Inside a robot's head, one part must hold the camera, a light bar and both halves of the helmet on the motor that turns the head. Fifty a year; the head weighs less than 2.5 kg.

Datum: centre of the motor's output face, z up, y to the rear.

- **Motor:** 50 mm diameter, below the datum. Output: 14 mm pilot, four M3 threads on a 25 mm circle, 2.5 mm dowel at its rear, hollow centre.
- **Camera:** 90 x 25 x 25 mm, its back at y -48, centred at z -14. Two M3 threads in its back, 45 mm apart.
- **Light bar:** 54 x 10 mm, glued at y -48, z 40.
- **Front helmet half:** M2.5 screws from the front at x ±22, y -48, z 80.
- **Rear helmet half:** M3 screws from the rear at x ±18, y 55, z 3.5.
- **Cable:** 2.5 mm, up through the motor, then to the camera and the light.

Most fixings lie on a level face and on one upright plane, so the frame is an angle, 56 mm wide, milled from a 6061 block. One solid piece keeps the camera's direction true to the motor.

The base is 7 mm thick and runs back to y 55, where its rear edge takes the M3 threads. The front wall is 8 mm thick. It reaches 30 mm below the base, because the camera sits lower than the motor's face, and stays 15 mm clear of the motor's barrel. An 8.5 mm radius joins the two underneath.

The camera is screwed from behind through the wall. The M2.5 threads for the front half go right through it near its top.

The cable comes up the hollow centre, crosses the base and drops through a 7 mm hole at y -32. Two more 7 mm holes in the wall lead to camera and light. There is also a 22 mm hole higher up.

The part in FreeCAD (millimetres):

```python
"""Head frame. Carries the camera, the lamp and both halves of the helmet

Here z = 0 lies 82 mm below the motor's output face; x and y are counted from its centre.
"""

import math

import FreeCAD as App
import Part
from FreeCAD import Vector

X, Y, Z = Vector(1, 0, 0), Vector(0, 1, 0), Vector(0, 0, 1)

PITCH = {2: 0.4, 2.5: 0.45, 3: 0.5, 4: 0.7, 5: 0.8, 6: 1.0, 8: 1.25}
CLEAR = {2: 2.4, 2.5: 2.9, 3: 3.4, 4: 4.5, 5: 5.5, 6: 6.6, 8: 9}

# the motor's output face
circle, screw, screws, pilot, dowel = 25, 3, 4, 14, 2.5
angles = [90 + (k + 0.5) * 360 / screws for k in range(screws)]

HEAD_FOOT, HEAD_BASE_T, HEAD_WALL_Y, HEAD_REAR_Y, CAMERA_Z, LAMP_Z = 82, 7, -48, 55, 68, 122
CAMERA_SCREWS = (-22.5, 22.5)
HEAD_DUCT_Y = -32


def bore(at, out, d, length):
    """A round hole from a point, along out."""
    return Part.makeCylinder(d / 2, length, at, out)


def tapped(at, out, d, depth):
    """A blind thread under a seat that faces out; its core is drilled two pitches deeper."""
    core, end = (d - PITCH[d]) / 2, -depth - 2 * PITCH[d]
    corners = [(0, 0), (d / 2, 0), (d / 2, -depth), (core, -depth), (core, end), (0, end - 0.6 * core), (0, 0)]
    section = Part.Face(Part.makePolygon([Vector(r, 0, z) for r, z in corners]))
    hole = section.revolve(Vector(0, 0, 0), Z, 360)
    hole.Placement = App.Placement(at, App.Rotation(Z, out))
    return hole


top, back, chin = HEAD_FOOT + HEAD_BASE_T, HEAD_WALL_Y + 8, CAMERA_Z - 16
wall = back - HEAD_WALL_Y

# side profile, with a fillet under the base
r = 8.5
corners = [
    (back + r, HEAD_FOOT),
    (HEAD_REAR_Y, HEAD_FOOT),
    (HEAD_REAR_Y, top),
    (back, top),
    (back, 168),
    (HEAD_WALL_Y, 168),
    (HEAD_WALL_Y, chin),
    (back, chin),
    (back, HEAD_FOOT - r),
]
points = [Vector(-28, y, z) for y, z in corners]
reach = r * (1 - math.sqrt(0.5))
crest = Vector(-28, back + reach, HEAD_FOOT - reach)
fillet = Part.Arc(points[-1], crest, points[0]).toShape()
outline = Part.Wire(Part.makePolygon(points).Edges + [fillet])
piece = Part.Face(outline).extrude(X * 56)

# pilot bore, dowel hole and screw circle
holes = [
    bore(Vector(0, 0, HEAD_FOOT), Z, pilot, HEAD_BASE_T),
    bore(Vector(0, circle / 2, HEAD_FOOT), Z, dowel + 0.1, HEAD_BASE_T),
]
for a in angles:
    x, y = circle / 2 * math.cos(math.radians(a)), circle / 2 * math.sin(math.radians(a))
    holes.append(bore(Vector(x, y, HEAD_FOOT), Z, CLEAR[screw], HEAD_BASE_T))

holes.append(bore(Vector(0, HEAD_WALL_Y, 146), Y, 22, wall))
holes += [bore(Vector(0, HEAD_WALL_Y, z), Y, 7, wall) for z in (CAMERA_Z, LAMP_Z)]
holes.append(bore(Vector(0, HEAD_DUCT_Y, top), -Z, 7, HEAD_BASE_T + 6))
holes += [bore(Vector(x, HEAD_WALL_Y, CAMERA_Z), Y, CLEAR[3], wall) for x in CAMERA_SCREWS]

# threads for the face, tapped through, and for the nape
holes += [bore(Vector(x, HEAD_WALL_Y, 162), Y, 2.5, wall) for x in (-22, 22)]
holes += [tapped(Vector(x, HEAD_REAR_Y, HEAD_FOOT + HEAD_BASE_T / 2), Y, 3, 7) for x in (-18, 18)]

result = piece.cut(holes)
Part.show(result)
```
